- Closes the terminal well on top of a servo motor and carries the brake's two-pin connector.
- Datum: middle of the four M3 screw threads in the cast deck, which lie 39 x 17 mm apart.
- The well is 40 x 20.4 mm, notched at the corners round the screws. Its rubber gasket, 2 wide and 1.5 thick, lies in a recess 1.2 deep and must stay squeezed between the screws.
- Connector at (7.5, 1): M12 x 0.75 shank with two flats 10.5 apart, facing along the 39 mm direction. It has a 16.6 mm collar with an O-ring above and a nut below; shank 6 long, nut 2.5. It must not turn when the cable's plug is pushed on.
- Deck room along the short direction: 26.5 mm.
- Hosed down, IP67; 20,000 a year.

What matters here is stiffness between screws 39 mm apart: if the plate bows, the gasket loses its squeeze there. Steel of 1.5 mm bows a third as much as aluminium of the same thickness, and a flat plate with five holes suits a progressive die at this volume. I take galvanised DX51D, tumbled to take off the burrs and then painted.

The blank is 46 x 26 mm with 2 mm corners. The screw holes are 3.4 mm, with 4.5 mm from their centres to the long edges.

The connector's hole is 12.2 mm across with flats 10.6 apart, so the shank's own flats key it and no second locking piece is needed. The hole is plugged while the lid is painted: the flats have only 0.1 mm of play, and 0.05 mm of paint on each would use it up. Its bare edge stays dry inside the O-ring. The lid and nut together take 4 mm of the 6 mm shank. The face stays flat, because the O-ring seals on it from above and the gasket from below.

The model, in CadQuery:

```python
"""Box lid. Of steel, so that it keeps its gasket squeezed between the screws."""

import cadquery as cq

FIN_BACK = 144.5
LID_FRONT, LID_T, LID_PITCH, LID_CORNER = 118, 1.5, (39, 17), 2
LID_SIZE = (46, FIN_BACK - LID_FRONT - 0.5)
BRAKE_PLUG_AT, BRAKE_PLUG_HOLE, BRAKE_PLUG_FLATS = (7.5, 1), 12.2, 10.6  # the hole for the brake's connector, keyed by two flats


def corners(a, b):
    return [(i * a / 2, j * b / 2) for i in (-1, 1) for j in (-1, 1)]


CLEARANCE = {3: 3.4, 4: 4.5, 6: 6.6}
LID_SCREWS = corners(*LID_PITCH)


def double_d(d, flats, length):
    return (
        cq.Workplane("XY")
        .circle(d / 2)
        .extrude(length)
        .intersect(cq.Workplane("XY").rect(flats, 2 * d).extrude(length))
    )


lid = (
    cq.Workplane("XY")
    .rect(*LID_SIZE)
    .extrude(LID_T)
    .edges("|Z")
    .fillet(LID_CORNER)
    .cut(cq.Workplane("XY").pushPoints(LID_SCREWS).circle(CLEARANCE[3] / 2).extrude(LID_T))
    .cut(double_d(BRAKE_PLUG_HOLE, BRAKE_PLUG_FLATS, LID_T).translate((*BRAKE_PLUG_AT, 0)))
)

result = lid
```
